Takes a hand crank's torque to the worm of a gearbox, under a tray. Distances x run along the shaft from the gearbox's middle.

- Worm: 14 mm bore from x = 26 to its end face at 68, keyed 5 × 5 × 25.
- Bearing: 15 mm bore, x = 176 to 194, clamped by a set screw.
- Slip clutch on the outer end: an M12 washer at x = 239.5 (13 mm bore, 2.5 thick), a spring of 13 mm inside diameter pressing with 567 N, two sliding plates at 278 to 281 and 302 to 305 that must turn with the shaft, and a crank bored 12.1 that must turn on it. An M12 lock nut from x = 305 holds the stack.
- The clutch slips at 4 N m; the hand then pushes with 50 N at x = 344.
- The shaft goes in from the crank's end. 50 a year.

The bearing's 15 mm bore sets the stock: ground C45 bar, h8, left as bought from x = 68 to 239.5. Both ends are turned down. The inner one, 13.96 mm, enters the worm until the shoulder meets its end face, and has a keyway for the 5 mm key.

The outer end is 12 mm. Its shoulder at 239.5 carries the clutch's washer, so the spring pushes on the shaft itself and not on the bearing. A flat, 4.5 mm from the axis, turns the two plates while the crank's round bore slips. It starts at 274, 4 mm before the inner plate, so that plate can slide. The last 20 mm are threaded M12 for the lock nut.

At slip the hand bends the 12 mm end with 50 × 0.105 = 5.2 N m at the shoulder, about 31 MPa. The shaft is 293 mm long and nowhere thicker than 15 mm, so the bearing slides on over it from the crank's end. The key's top is 9 mm from the axis and doesn't pass that bore, so shaft and key go into the worm before the bearing is fitted. It is blackened against rust.

The part in CadQuery (millimetres):

```python
"""Crank shaft. Runs under the top tray from the worm to the crank. It lies along z here: the brief's distances x are z, from the same zero."""

import cadquery as cq

WORM_END = 68
WORM_BORE = 14
WORM_KEY = (35, 25)
WINDER_D = 15
WINDER_END = 12
WINDER_X = 305
WINDER_HUB = 22
WINDER_T = 16
CLUTCH_T = 3
LINING_T = 2
CLUTCH_FLAT = 4.5
CLUTCH_WASHER = 2.5
CLUTCH_SPRING = 36
CLUTCH_SINK = 21

CLUTCH_LININGS = (WINDER_X - WINDER_HUB - LINING_T, WINDER_X + WINDER_T - CLUTCH_SINK)  # one on each face of the crank's web
CLUTCH_PLATES = (CLUTCH_LININGS[0] - CLUTCH_T, CLUTCH_LININGS[1] + LINING_T)
CLUTCH_SEAT = CLUTCH_PLATES[0] - CLUTCH_SPRING
WINDER_SEAT, WINDER_TIP, WINDER_FLAT = CLUTCH_SEAT - CLUTCH_WASHER, WINDER_X + WINDER_T, CLUTCH_PLATES[0] - 4

start = WORM_KEY[0] - 7
part = (
    cq.Workplane("XY", origin=(0, 0, start))
    .circle((WORM_BORE - 0.04) / 2)
    .extrude(WORM_END - start)
    .faces(">Z")
    .workplane()
    .circle(WINDER_D / 2)
    .extrude(WINDER_SEAT - WORM_END)
    .faces(">Z")
    .workplane()
    .circle(WINDER_END / 2)
    .extrude(WINDER_TIP - WINDER_SEAT)
    .faces("<Z or >Z")
    .edges()
    .chamfer(0.5)
)

# DIN 6885, 5 x 5
keyway = (
    cq.Workplane("YZ", origin=(WORM_BORE / 2 - 3, 0, WORM_KEY[0] + WORM_KEY[1] / 2))
    .slot2D(WORM_KEY[1], 5, 90)
    .extrude(5)
)
flat = cq.Workplane("XY", origin=(CLUTCH_FLAT, 0, WINDER_FLAT)).box(
    WINDER_END - CLUTCH_FLAT, 2 * WINDER_END, WINDER_TIP - WINDER_FLAT, centered=(False, True, False)
)

result = part.cut(keyway).cut(flat)
```
